A robot's drive axle turns in two ball bearings, 40 x 68 x 15 mm. Something has to keep their inner rings apart on the shaft, and that is this part.

What surrounds it:
- The shaft, ground to 40.02 mm where the bearings are pressed on.
- The bearings' facing sides, 20 mm apart. The flat faces of the inner rings reach out to 49 mm diameter; beyond that come the seals.
- A sleeve that keeps the outer rings 20 mm apart. It stands still and is bored 61 mm.

It turns with the shaft at up to 190 rpm. Side forces of the wheel, up to 2 kN, may pass through it, and the second bearing is pressed on against it. It must slide on by hand. Sealed and greased surroundings. 600 a year.

Length is what counts here. If this spacer and the outer one differ, pressing the second bearing home pushes the balls sideways in their tracks. So it is 20 mm long, the same as its partner, with square ends. The usual ±0.2 mm would let the two differ by 0.4 mm, more than the balls' play in their tracks. This one is therefore made to 20 ±0.01 mm, with ends parallel within 0.01 mm, and the outer spacer's designer is asked for the same. The two then differ by 0.02 mm at most.

The bore is 40.4 mm, so it slides over the ground seat without scratching it. The outside is 47 mm: inside the 49 mm of the ring's flat face, so it can't touch a seal, and 7 mm clear of the standing sleeve.

Chamfers of 0.5 mm leave an end face from 40.4 to 46 mm. The bearing ring has a corner of 1 mm, so it touches only from 42 mm outward, on 276 mm². A side force of 2 kN makes 7 MPa there. Strength would allow a softer metal, but steel keeps its length when the bearing is pressed home. S355 tube, turned, parted off and then faced to length on the parted end, is the shortest way to the shape.

CAD program (CadQuery, mm):

```python
"""Race spacer. Between the inner rings, as long as the spacer between the outer ones."""

import cadquery as cq

AXLE_D = 40
AXLE_BEARING_W = 15
AXLE_BEARINGS = (15, 50)

bore = AXLE_D + 0.4
d = AXLE_D + 7

l = AXLE_BEARINGS[1] - AXLE_BEARINGS[0] - AXLE_BEARING_W  # made to ±0.01, as is asked of the outer spacer, with ends parallel within 0.01
sleeve = (
    cq.Workplane("XY")
    .circle(d / 2)
    .circle(bore / 2)
    .extrude(l)
    .edges("%CIRCLE")
    .edges(cq.selectors.RadiusNthSelector(-1))
    .chamfer(0.5)
)

result = sleeve
```
